The domed rear shell of a robot's head has to be screwed to a firm point inside it, across an empty gap, and this piece bridges that gap. Depths run rearward from the head's seam and heights from its tilt axis. An upright bracket has its rear face at 75 mm, with two M4 threads 40 mm to each side of the middle, 55 mm up. There the shell's inner surface lies at about 96 mm and curves away; the shell is 2.5 mm thick and has an 8 mm hole in line with each thread. The screws must be reachable from behind, and a 100 N push on the head passes through here. One per robot makes 100 a year.

Screwing through the thin shell alone would pull it in across the 21 mm gap. Two solid posts fill the gap instead: they stand on the bracket, and the shell is bonded to their other ends.

Those ends must follow a dome, so the piece is sintered in PA12 and takes the curve directly, less 0.1 mm for the adhesive. It stays unpainted, since nobody sees it.

Each post is 18 mm thick with an 8 mm bore that continues the hole in the shell. An M4 head, 7 mm across, passes down it and bears on a 2.5 mm floor next to the bracket. The screw therefore clamps only that floor, and the long post isn't squeezed. A 4.5 mm hole in the floor leaves play to line up with the thread.

A web 2.5 mm thick joins the posts, so they keep their 80 mm spacing while they are bonded.

The part in CadQuery (millimetres):

```python
"""Head bosses. Bonded in the rear shell; they stand on the bracket and sink its two screws."""

import math
import cadquery as cq

SHELL = 2.5
GLUE = 0.1
CLEAR = {3: 3.4, 4: 4.5, 5: 5.5, 6: 6.6}  # clearance holes
SIDES = (-1, 1)  # left and right, seen from behind the head
HEAD_REAR = [(0, 139, -61, 135, 3.7), (16, 138, -60, 134, 3.7), (102, 137, -59, 133, 3.7)]
HEAD_DOME = 70
FACE_Y = 55
WEB_REAR = 75
REAR_BOSS_X = 40
REAR_BOSS_D = 18
REAR_BOSS_BORE = 8


def section(z, w, low, high, n):
    """The outline across Z at z: w to either side, low to high. n: 2 an ellipse, 3 full, 6 nearly square."""
    mid, half, edges = (low + high) / 2, (high - low) / 2, []
    turns = [k * math.pi / 400 for k in range(401)]
    rise = [abs(math.sin(t)) ** (2 / n) if 0 < k < 400 else 0 for k, t in enumerate(turns)]
    for reach in (half, -half):
        fine = [cq.Vector(w * math.copysign(abs(math.cos(t)) ** (2 / n), math.cos(t)), mid + reach * r, z) for t, r in zip(turns, rise)]
        run = [0]
        for a, b in zip(fine, fine[1:]):
            run.append(run[-1] + (b - a).Length)
        points = [fine[0]]
        for k in range(1, 12):
            s = run[-1] * k / 12
            i = max(j for j, r in enumerate(run) if r <= s)
            points.append(fine[i] + (fine[i + 1] - fine[i]) * ((s - run[i]) / (run[i + 1] - run[i])))
        points.append(fine[-1])
        ways = [cq.Vector(0, math.copysign(run[-1] / 12, way * reach), 0) for way in (1, -1)]
        edges.append(cq.Edge.makeSpline(points, tangents=ways, parameters=list(range(13)), scale=False))
    return cq.Wire.assembleEdges(edges)


def even(rows):
    """Rows at even steps, on curves that pass through the given ones and never overshoot them: a loft through uneven sections bulges."""
    steps = [math.hypot(b[0] - a[0], max(abs(v - u) for u, v in zip(a[1:], b[1:]))) for a, b in zip(rows, rows[1:])]
    rates = [[(v - u) / h for u, v in zip(a, b)] for a, b, h in zip(rows, rows[1:], steps)]
    slopes = [rates[0], *([2 * p * q / (p + q) if p * q > 0 else 0 for p, q in zip(a, b)] for a, b in zip(rates, rates[1:])), rates[-1]]
    out, count = [], min(max(round(sum(steps) / 15), 20), 40)
    for i in range(count):
        s, k = i * sum(steps) / (count - 1), 0
        while k < len(steps) - 1 and s > steps[k]:
            s, k = s - steps[k], k + 1
        t, h = s / steps[k], steps[k]
        out.append([(1 + 2 * t) * (1 - t) ** 2 * a + t * (1 - t) ** 2 * h * p + t * t * (3 - 2 * t) * b + t * t * (t - 1) * h * q for a, b, p, q in zip(rows[k], rows[k + 1], slopes[k], slopes[k + 1])])
    return out


def head_room(wall):
    """The room in the rear half of the head, which runs past the seam. The room is a little fuller, so that the wall stays even at the corners."""
    rows = [[2 * a - b for a, b in zip(*HEAD_REAR[:2])], *HEAD_REAR]
    n = HEAD_REAR[0][4] + wall / 40
    inner = []
    for k, (z, w, low, high, _) in enumerate(rows):
        a, b = rows[max(k - 1, 0)], rows[min(k + 1, len(rows) - 1)]
        inset = wall * math.hypot(1, (b[1] - a[1]) / (b[0] - a[0]))
        inner.append((z, w - inset, low + inset, high - inset))

    # the dome closes the rear end
    z, w, low, high = inner.pop()
    mid = (low + high) / 2
    for f in (1, 0.99, 0.97, 0.93, 0.87, 0.8, 0.7, 0.6, 0.5, 0.4, 0.3, 0.2, 0.12):
        drop = (HEAD_DOME - wall) * (1 - math.sqrt(1 - f * f))
        inner.append((z - wall - drop, w * f, mid + (low - mid) * f, mid + (high - mid) * f))
    return cq.Workplane(obj=cq.Solid.makeLoft([section(*r, n) for r in even(inner)]))


REAR_SCREWS = [(i * REAR_BOSS_X, FACE_Y) for i in SIDES]

bosses = (
    cq.Workplane("XY", origin=(0, 0, WEB_REAR))
    .pushPoints(REAR_SCREWS)
    .circle(REAR_BOSS_D / 2)
    .extrude(HEAD_DOME)
    .moveTo(0, FACE_Y)
    .rect(2 * REAR_BOSS_X, SHELL)
    .extrude(HEAD_DOME)
    .intersect(head_room(SHELL + GLUE))
    .copyWorkplane(cq.Workplane("XY", origin=(0, 0, HEAD_REAR[-1][0])))
    .pushPoints(REAR_SCREWS)
    .cboreHole(CLEAR[4], REAR_BOSS_BORE, HEAD_REAR[-1][0] - WEB_REAR - SHELL, HEAD_DOME)
)

result = bosses
```
